This part carries a trailer jack's motor, gears and lamps. Datum: spindle axis, top plate's upper face; x towards motor. Top plate: 60×90, M8 at (±19,±37) from below. Spindle: two 22 mm bushings, 17 long, up to 39.5; a thrust washer above, pegged at (-14.5,0). Countershaft at (50.7,-13.6): 12.7 mm bushing, top at 30. Motor at (73.2,13.2), face at 20: pilot 16, M5 studs at (96,2.1), (50.4,24.4). Its cup: 80 square, M4 at ±33. Cover joint at 45: M4 at (-38.5,±39.5), (80.5,-41.5), (47.5,43); 4 mm dowels at (27,-44), (68,27). Main gear: 91.5 across, from 41.5 up. Spur gear: 65 across, from 30.3 up. Lamps: 18 mm stems at y ±56, height 20. Rear light switch: 20 mm hole, facing 45° down. Breaker below: M4 at (40.5,-41.5), (80.5,-41.5). Gear side load: 1.8 kN at 47.5. The motor's and lamps' return current runs through this part and the M8 screws to the top plate. Rain and spray; 20,000 a year.

So many seats at fixed places, 20,000 times a year, pay for a die. I cast it in A380 with 3.5 mm walls and a 4 mm floor, drafted, and machine the bores, threads and other holes.

The gear's side load decides the middle. It acts 42.5 mm above the floor of the well: 1.8 kN × 42.5 mm = 76 N m. The bushings stand in a tower, 28 mm across at the top, which widens downwards and meets a 5 mm floor in a 3 mm fillet. The M8 threads are 17 mm long and go right through the floor of the gear room, in bosses that run into the walls.

A 2 mm lip runs unbroken round the joint and keeps rain out. What still gets in leaves the well by a 3 mm weep hole. Lamps sit in recessed round bosses on the sides, and the rear face slopes for the light switch. The powder coat is masked where metal must fit or conduct.

CAD program (FreeCAD, mm):

```python
"""Gear housing."""

import FreeCAD as App
import Part
from FreeCAD import Vector
from math import copysign, cos, radians, sin, tan


def polar(r, angle, about=(0, 0)):
    return (about[0] + r * cos(radians(angle)), about[1] + r * sin(radians(angle)))


def corners(x, y, about=(0, 0)):
    return [(about[0] + i * x, about[1] + j * y) for i in (-1, 1) for j in (-1, 1)]


TOP_W = 60
TOP_L = 90
TOP_R = 4
HEAD_SCREWS = corners(19, 37)
SPINDLE_D = 17
PIN_FIT = 0.03
PITCHES, TAP_DRILL, TAP_RUN_OUT = {4: 0.7, 8: 1.25}, {4: 3.3, 8: 6.8}, 2
MAIN_M = 1.25
MAIN_Z = 72
PINION_Z = 12
SPUR_M = 0.7
SPUR_Z = 92
MOTOR_Z = 8
COUNTER_ANGLE, MOTOR_ANGLE = -15, 50
COUNTER = polar(MAIN_M * (MAIN_Z + PINION_Z) / 2, COUNTER_ANGLE)
MOTOR = polar(SPUR_M * (SPUR_Z + MOTOR_Z) / 2, MOTOR_ANGLE, COUNTER)
LARGE_BUSH, SMALL_BUSH = (SPINDLE_D, 22, 17), (9.5, 12.7, 8)  # bore, seat, length; pressed in on a mandrel that keeps the bore
TOWER_D = 28
TOWER_H = 39.5
COUNTER_H = 30
WASHER_T = 2
PEG_D = 3.5
PEG = polar(14.5, 180)
PLAN = [(-54.5, 0, 60), (-46, -46.5, 6), (-4, -52.5, 50), (60, -50.5, 60), (88, -48.5, 6.5),
        (88, 28, 12), (52, 40.7, 40), (-4, 52.5, 40), (-46, 46.5, 6)]  # x, y, corner radius
EAR = [(60, 38, 6), (49.5, 54, 7.5), (37, 44, 6)]  # takes the place of the corner at x = 52, outside the wall
COVER_SCREWS = [(-38.5, -39.5), (-38.5, 39.5), (80.5, -41.5), (47.5, 43)]
CORED_BOSSES, CORED_H = [(-39.5, -40.5), (-39.5, 40.5), COVER_SCREWS[3]], 30  # hollows under the cover's screws
DOWELS, DOWEL_D, DOWEL_L = [(27, -44), (68, 27)], 4, 12  # they line the cover's bushing up with the housing's
BELLY_H = 13
SEAT_H = 20
SEAM_H = 45
WALL = 3.5
FLOOR = 4
LIP_W = 1.1
LIP_H = 2
WELL_FLOOR, TOWER_FILLET = 5, 3  # they carry the main gear's side load from the tower to the head screws
WEEP_D, WEEP_L, WEEP_AT = 3, 7, (-TOP_W / 2 - 1, 27.5, WELL_FLOOR + 1.7)  # drains the well; a little low and inward, to pass the screw's boss
CHIN_X = -31
CHEEK_X = (-30, -26)
CHEEK = 0.7
M4_BOSS_D = 8
M8_BOSS_D = 14
LAMP_BOSS_D, LAMP_Y = 42, 56
LAMP_RECESS_D, LAMP_RECESS, LAMP_HOLE = 35, 3.5, 18
ROCKER_HOLE, ROCKER_PANEL, ROCKER_X = 20, 2.8, -41.5  # hole and panel of a 20 mm round rocker switch
ROCKER_AT = (ROCKER_X, 0, BELLY_H + CHIN_X - ROCKER_X)
PILOT_D, STUD_HOLE, STUDS = 16, 5.5, [polar(25.4, a, MOTOR) for a in (-26, 154)]  # the motor's M5 studs, 2 inches apart
WIRE_ANGLE, WIRE_HOLE_D = 165, 5  # the lamps' feed comes up clear of the spur gear
WIRE_HOLE = polar(33.2, WIRE_ANGLE, MOTOR)
BREAKER_EARS = 20
BREAKER = (COVER_SCREWS[2][0] - BREAKER_EARS, COVER_SCREWS[2][1])  # its front screw shares a boss with the cover's
BREAKER_SCREWS = [(BREAKER[0] + i * BREAKER_EARS, BREAKER[1]) for i in (-1, 1)]
CUP_FLANGE = 80
CUP_SCREW = 33
CUP_SCREWS = corners(CUP_SCREW, CUP_SCREW, MOTOR)


def rod(d, z0, z1, at=(0, 0), draft=0):
    """A round feature from z0 to z1; with draft it is d across at z1 and widens toward z0."""
    height, start, along = abs(z1 - z0), Vector(*at, z0), Vector(0, 0, z1 - z0)
    if draft:
        return Part.makeCone(d / 2 + height * tan(radians(draft)), d / 2, height, start, along)
    return Part.makeCylinder(d / 2, height, start, along)


def drilled(d, depth, at, along):
    return Part.makeCylinder(d / 2, depth, Vector(*at), Vector(*along))


def tapped(d, depth, at, way):
    """A thread over its tap drill's hole, which ends in the drill's point."""
    core, deeper = TAP_DRILL[d] / 2, depth + TAP_RUN_OUT * PITCHES[d]
    return turned([(0, 0), (d / 2, 0), (d / 2, way * depth), (core, way * depth), (core, way * deeper),
                   (0, way * (deeper + core * tan(radians(31))))]).translated(Vector(*at))


def reamed(d, depth, at, way):
    """A blind seat for a dowel, drilled 0.5 deeper."""
    core, deeper = DOWEL_D / 2 - 0.1, depth + 0.5
    return turned([(0, 0), (d / 2, 0), (d / 2, way * depth), (core, way * depth), (core, way * deeper),
                   (0, way * (deeper + core * tan(radians(31))))]).translated(Vector(*at))


def corner(points, i):
    """A corner's place and the directions to the corners before and after it."""
    at, before, after = [Vector(*points[j % len(points)][:2], 0) for j in (i, i - 1, i + 1)]
    return at, (before - at).normalize(), (after - at).normalize()


def rounded(points):
    """A closed wire through (x, y, corner radius)."""
    bends = []
    for i, point in enumerate(points):
        at, back, ahead = corner(points, i)
        r = point[2]
        if r:
            half = back.getAngle(ahead) / 2
            reach = r / tan(half)
            middle = at + (back + ahead).normalize() * (r / sin(half) - r)
            bends.append([at + back * reach, middle, at + ahead * reach])
        else:
            bends.append([at])
    edges = []
    for i, bend in enumerate(bends):
        edges.append(Part.LineSegment(bends[i - 1][-1], bend[0]).toShape())
        if len(bend) == 3:
            edges.append(Part.Arc(*bend).toShape())
    return Part.Wire(edges)


def drawn_in(points, inset):
    """Counterclockwise (x, y, corner radius), moved inward with the centres of the corners kept."""
    moved = []
    for i, point in enumerate(points):
        at, back, ahead = corner(points, i)
        half = back.getAngle(ahead) / 2
        step = copysign(1, ahead.cross(back).z) * inset
        at = at + (back + ahead).normalize() * (step / sin(half))
        moved.append((at.x, at.y, point[2] - step))
    return moved


def side_face(points):
    """A face in the XZ plane through (x, z, corner radius)."""
    return Part.Face(rounded(points)).rotated(Vector(0, 0, 0), Vector(1, 0, 0), 90)


def turned(points):
    """A solid of revolution through (radius, z) or (radius, z, corner radius)."""
    profile = side_face([(*p, 0)[:3] for p in points])
    return profile.revolve(Vector(0, 0, 0), Vector(0, 0, 1), 360)


def outline(inset):
    """The head's outline at the seam; inside the walls it runs past the ear."""
    return drawn_in(PLAN if inset > 0 else PLAN[:6] + EAR + PLAN[7:], inset)


def drafted(points, z0, z1, draft):
    """An outline at z0, drawn in by the draft on its way to z1."""
    start = rounded(points)
    end = rounded(drawn_in(points, abs(z1 - z0) * tan(radians(draft))))
    return Part.makeLoft([start.translated(Vector(0, 0, z0)), end.translated(Vector(0, 0, z1))], True, True)


def slab(w, l, r, at=(0, 0)):
    return [(at[0] + i * w / 2, at[1] + j * l / 2, r) for i, j in ((-1, -1), (1, -1), (1, 1), (-1, 1))]


def wall_boss(d, z0, z1, at, draft):
    """A boss, d across at its end z1, that runs out into the nearest walls."""
    to_end = at not in (COVER_SCREWS[3], BREAKER_SCREWS[0], *DOWELS)
    out = [copysign(10, at[0]) * to_end, copysign(10, at[1])]
    root = d + 2 * abs(z1 - z0) * tan(radians(draft))
    return drafted(slab(root + 2 * abs(out[0]), root + 2 * abs(out[1]), root / 2 - 0.5, (at[0] + out[0], at[1] + out[1])), z0, z1, draft)


def boss(d, z0, z1, at, draft, r=1, seam=0):
    """A free-standing boss, d across at its end z1, with a fillet where it stands on z0.

    The seam's angle can point into a neighbour, so that the round faces stay whole.
    """
    way, root = copysign(1, z1 - z0), d / 2 + abs(z1 - z0) * tan(radians(draft))
    body = turned([(0, z0 - way), (root + r + 0.2, z0 - way), (root + r + 0.2, z0), (root, z0, r), (d / 2, z1), (0, z1)])
    return body.rotated(Vector(0, 0, 0), Vector(0, 0, 1), seam).translated(Vector(*at, 0))


def across(points):
    """A side view through (x, z, corner radius), drawn out across the head."""
    return side_face(points).translated(Vector(0, -100, 0)).extrude(Vector(0, 200, 0))


def above(z):
    """All the room over a height."""
    return Part.makeBox(400, 400, 100, Vector(-200, -200, z))


def bottom_edges(part):
    return min(part.Faces, key=lambda f: f.CenterOfMass.z).Edges


def eaves(part):
    """The edges where a body's floor meets its walls."""
    edges = []
    for f in part.Faces:
        u0, u1, v0, v1 = f.ParameterRange
        if f.normalAt((u0 + u1) / 2, (v0 + v1) / 2).z < -0.5:
            edges += f.Edges
    return [e for e in edges if sum(e.isSame(other) for other in edges) == 1]


def chin(inset=0):
    """What lies under the sloping rear face."""
    x = CHIN_X + inset * 2 ** 0.5
    return across([(x + 10, BELLY_H - 10, 0), (x - 40, BELLY_H + 40, 0), (x - 40, BELLY_H - 10, 0)])


def housing_body():
    """The housing's outside, parted at the motor's seat."""
    spread = (SEAM_H - SEAT_H) * tan(radians(1))
    # the rear end stands proud, to carry the cover's screws
    rear = drafted(outline(-spread - CHEEK), SEAT_H, SEAM_H, 2.3).common(
        across([(-70, SEAT_H, 0), (CHEEK_X[1], SEAT_H, 0), (CHEEK_X[0], SEAM_H, 0), (-70, SEAM_H, 0)]))
    belly = drafted(outline(-spread), SEAT_H, BELLY_H, 3)
    return (
        belly.makeFillet(3.5, bottom_edges(belly))
        .cut(drafted(slab(CUP_FLANGE + 42, CUP_FLANGE + 42, 6, (MOTOR[0] + 20, MOTOR[1] + 20)), BELLY_H - 1, SEAT_H, 4))
        .fuse(drafted(outline(-spread), SEAT_H, SEAM_H, 1))
        .fuse(rear)
        .cut(chin())
        .fuse(drafted(slab(TOP_W + 0.8, TOP_L + 0.8, TOP_R), SEAT_H - 4, 0, 1.5))
        .fuse(drafted(slab(CUP_FLANGE, CUP_FLANGE, 6, MOTOR), SEAT_H, SEAT_H + FLOOR, 1.5))
        .fuse(Part.makeCylinder(LAMP_BOSS_D / 2, 2 * LAMP_Y, Vector(0, LAMP_Y, SEAT_H), Vector(0, -1, 0)))
        .common(above(0))
    )


def housing_casting():
    floor_h, deck_h = BELLY_H + FLOOR, SEAT_H + FLOOR
    inside = drafted(outline(WALL), SEAM_H, WALL, 2)

    # in the base, round the spindle and the lamps' stems
    well = drafted(slab(TOP_W - 2 * WALL, TOP_L - 2 * WALL, TOP_R), floor_h + 1, WELL_FLOOR, 3)
    stems = Part.makeCylinder(SEAT_H - WELL_FLOOR - 0.5, 2 * LAMP_Y, Vector(0, -LAMP_Y, SEAT_H), Vector(0, 1, 0))
    well = (
        well.makeFillet(1, bottom_edges(well))
        .fuse(stems.cut(above(SEAT_H)))
        .common(inside)
    )
    for at in HEAD_SCREWS:
        well = well.cut(wall_boss(M8_BOSS_D, 0, floor_h + 1, at, 3))

    room = (
        inside.common(above(floor_h))
        .cut(chin(ROCKER_PANEL))
        .cut(drafted(slab(CUP_FLANGE + 49, CUP_FLANGE + 49, 9, (MOTOR[0] + 20, MOTOR[1] + 20)), floor_h, deck_h, 4))
    )
    room = (
        room.makeFillet(1, eaves(room))
        .fuse(well)
        .cut(boss(TOWER_D, WELL_FLOOR, TOWER_H, (0, 0), 2, TOWER_FILLET, seam=180))
        .cut(boss(PEG_D + 2, WELL_FLOOR, TOWER_H, PEG, 1.5))
        .cut(rod(PEG_D, TOWER_H, TOWER_H + WASHER_T - 0.3, PEG, 5))
        .cut(boss(SMALL_BUSH[1] + 7, deck_h, COUNTER_H, COUNTER, 4, seam=210))
    )
    for at in COVER_SCREWS + DOWELS:
        room = room.cut(wall_boss(M4_BOSS_D, BELLY_H, SEAM_H, at, 1.5))
    room = room.cut(wall_boss(M4_BOSS_D, BELLY_H, deck_h + 2, BREAKER_SCREWS[0], 3))

    lip = drafted(outline(WALL - LIP_W), SEAM_H, SEAM_H + LIP_H, 4).cut(
        drafted(outline(WALL - 0.1), SEAM_H + LIP_H, SEAM_H, 2.9))

    part = housing_body().cut(room).fuse(lip)
    for at in CUP_SCREWS:
        part = part.fuse(rod(M4_BOSS_D + 2, SEAT_H, deck_h + (8 if at == CUP_SCREWS[1] else 3), at, 4))
    for at in CORED_BOSSES:
        part = part.cut(rod(5, BELLY_H, CORED_H, at, 3))
    for z in (BELLY_H, SEAM_H):
        part = part.cut(rod(2.4, z, CORED_H, BREAKER_SCREWS[1], 1.3))
    for s in (-1, 1):
        part = part.cut(Part.makeCone(LAMP_RECESS_D / 2 + 0.3, LAMP_RECESS_D / 2, LAMP_RECESS,
                                      Vector(0, s * LAMP_Y, SEAT_H), Vector(0, -s, 0)))
    return part


HOUSING_TAPS = [(COVER_SCREWS, 4, SEAM_H, -1, 11), (HEAD_SCREWS, 8, 0, 1, 20), (CUP_SCREWS, 4, SEAT_H, 1, 8.5), (BREAKER_SCREWS, 4, BELLY_H, 1, 9)]
COUNTER_DEPTH = SMALL_BUSH[2] + 0.3

part = (
    housing_casting()
    .cut(rod(LARGE_BUSH[1], 0, TOWER_H))
    .cut(rod(SMALL_BUSH[1], COUNTER_H, COUNTER_H - COUNTER_DEPTH, COUNTER))
)
for d, at in [(PILOT_D, MOTOR), (WIRE_HOLE_D, WIRE_HOLE), *[(STUD_HOLE, at) for at in STUDS]]:
    part = part.cut(rod(d, SEAT_H, SEAT_H + FLOOR, at))
for places, d, z, way, depth in HOUSING_TAPS:
    for at in places:
        part = part.cut(tapped(d, depth, (*at, z), way))
for at in DOWELS:
    part = part.cut(reamed(DOWEL_D - PIN_FIT, DOWEL_L / 2, (*at, SEAM_H), -1))
for s in (-1, 1):
    part = part.cut(drilled(LAMP_HOLE, 12, (0, s * LAMP_Y, SEAT_H), (0, -s, 0)))
part = part.cut(drilled(ROCKER_HOLE, ROCKER_PANEL + 2, ROCKER_AT, (1, 0, 1)))
part = part.cut(drilled(WEEP_D, WEEP_L, WEEP_AT, (1, 0, 0)))

result = part.removeSplitter()
Part.show(result)
```
